Air enters a hospital device through a filter under its base plate. The filter lies on a flat tray that staff slide out sideways to wash it. Two rails, one along each edge, carry the tray.

- Datum: the plate's underside and the tray's centre line.
- Tray: 86 mm wide, 1 mm thick, with a 5 mm pad, 80 mm wide and 228 mm long, on top. The pad must lie against the plate.
- Plate: M3 threads 54.25 mm to each side of the centre line, at 60 mm before and behind the pad's middle.
- The tray must slide by hand and can't drop between the rails, even when pushed to one side.
- Load: tray and pad, well under 1 kg.
- Dust and splashes from mopping.
- 240 needed each year.

Each rail is a Z of 1 mm 5052 sheet, laser cut and bent twice. The load is so small that the rail's job is only to hold a height and an edge.

The step is 5 mm: the tray's 1 mm and the pad's 5 mm, less 1 mm by which the pad is squeezed against the plate. A step of 6 mm would only just bring the pad to the plate: bent 0.2 mm too deep, it would leave a gap of 0.2 mm, and air would go round the pad. At 5 mm the same error still leaves 0.8 mm of squeeze.

Soft filter foam squeezed so far pushes back with about 3 kPa, or 55 N if the plate covers the whole pad. Each rail bears half of that, which is little for 224 mm of sheet. With friction of about 0.5 at the plate and 0.3 on the lips, the tray takes a pull of about 44 N, which one hand can give.

The tray's outer end is screwed to the plate over a standoff 6 mm high. The tray's designer is asked for one of 5 mm, with a screw of 14 mm in place of 16 mm, so that the tray lies level.

The lips' bend lines stand 88.5 mm apart for an 86 mm tray. The bend radius takes part of that, and leaves about 0.4 mm of flat lip on each side for play. Each lip reaches 9 mm inward and so carries 7.75 mm of the tray's edge. Pushed fully to one side, the tray still rests on more than 6 mm at the other.

The rail is 224 mm long, close to the pad's length. Its foot has two 3.4 mm holes, 120 mm apart and 10 mm outside the lip's bend, where the screw heads stay clear of the sloping web.

The part in build123d (millimetres):

```python
"""Filter rail. A Z of sheet: its foot lies under z = 0, and its lip, on the side of -y, carries the tray.

z = 0 is the plate's underside. y = 0 is the lip's bend line; the tray's centre line lies at y = -44.25.
"""

import math
from build123d import *

CLEAR = {3: 3.4, 4: 4.5, 5: 5.5, 8: 9}
FOAM_T = 5
FOAM_SQUEEZE = 1  # holds the pad against the plate, even if the step is bent a little too deep
TRAY_T = 1
RAIL_L = 224
RAIL_FOOT = 15
RAIL_LIP = 9
RAIL_BEND = 1
RAIL_SLOPE = 60
RAIL_SCREWS, RAIL_SCREW_Y = 120, 10


def pair(distance):
    return (-distance / 2, distance / 2)


RAIL_DROP = FOAM_T - FOAM_SQUEEZE + TRAY_T
RAIL_RUN = RAIL_DROP / math.tan(math.radians(RAIL_SLOPE))

foot, lip = -TRAY_T / 2, -RAIL_DROP - TRAY_T / 2
with BuildPart() as rail:
    with BuildSketch(Plane.YZ):
        with BuildLine():
            FilletPolyline((RAIL_FOOT, foot), (RAIL_RUN, foot), (0, lip), (-RAIL_LIP, lip), radius=RAIL_BEND + TRAY_T / 2)
        trace(line_width=TRAY_T)
    extrude(amount=RAIL_L / 2, both=True)
    with Locations(*[(x, RAIL_SCREW_Y) for x in pair(RAIL_SCREWS)]):
        Hole(CLEAR[3] / 2)

result = rail.part
```
